To wire a control transformer correctly, the fitter reads a short text such as "400 V" at each terminal, and this part carries it. It lies in a groove 4.4 mm wide and 0.7 mm deep that runs across the front of a plastic terminal block, where the terminals follow each other every 7.5 mm, each with its own marker. Centred under each marker, the groove's floor has a rectangular pocket, 5.4 mm along the groove and 2.4 mm across it, 10.5 mm deep and narrowing by 0.5° on each side; the part is pushed in by hand, bears no load beyond a finger's touch and must stay put through the transformer's hum in air at 40 °C, next to live terminals, with 48,000 needed a year.

The text needs as much face as the terminal spacing allows, so the tag is 7.3 x 4.2 mm. That leaves 0.2 mm to the next tag and the same in the groove's width. At 0.8 mm thick it stands 0.1 mm proud of the groove.

A peg on the back holds it without glue or a latch. It measures 5.5 x 2.5 mm at its root, 0.1 mm more than the pocket each way, and has the pocket's own 0.5° draft, so it grips along its sides and not just at one edge. It is 2 mm long, with a 0.2 mm chamfer to start it by hand.

The peg is hollow, with walls of about 0.6 mm. They give a little as it goes in, and a solid peg 2.5 mm thick behind a 0.8 mm face would leave a sink mark under the text.

I mould it in white PA6 V0, as 48,000 a year pay for the mould and the tag sits beside live terminals.

The part in CadQuery (millimetres):

```python
"""Marker."""

import math

import cadquery as cq

DRAFT = 0.5
PLAY = 0.2
MARKER_W = 7.3
MARKER_L = 4.2
MARKER_T = 0.8
MARKER_R = 0.6
HOLLOW_W = 5.4
HOLLOW_L = 2.4
PEG_H, PEG_T, PEG_GRIP = 2, 0.55, 0.1  # the hollow peg sticks in the block's pocket, HOLLOW_W x HOLLOW_L at its mouth

marker = (
    cq.Workplane("XY")
    .rect(MARKER_W, MARKER_L)
    .extrude(MARKER_T)
    .edges("|Z")
    .fillet(MARKER_R)
)

peg = (
    cq.Workplane("XY")
    .rect(HOLLOW_W + PEG_GRIP, HOLLOW_L + PEG_GRIP)
    .extrude(-PEG_H, taper=DRAFT)
    .faces("<Z")
    .edges()
    .chamfer(PLAY)
)

# the peg's hollow widens towards its open end
flare = 2 * PEG_H * math.tan(math.radians(DRAFT))
hollow = (
    cq.Workplane("XY", origin=(0, 0, -PEG_H))
    .rect(HOLLOW_W - 2 * PEG_T + flare, HOLLOW_L - 2 * PEG_T + flare)
    .extrude(PEG_H, taper=DRAFT)
)

result = marker.union(peg).cut(hollow)
```
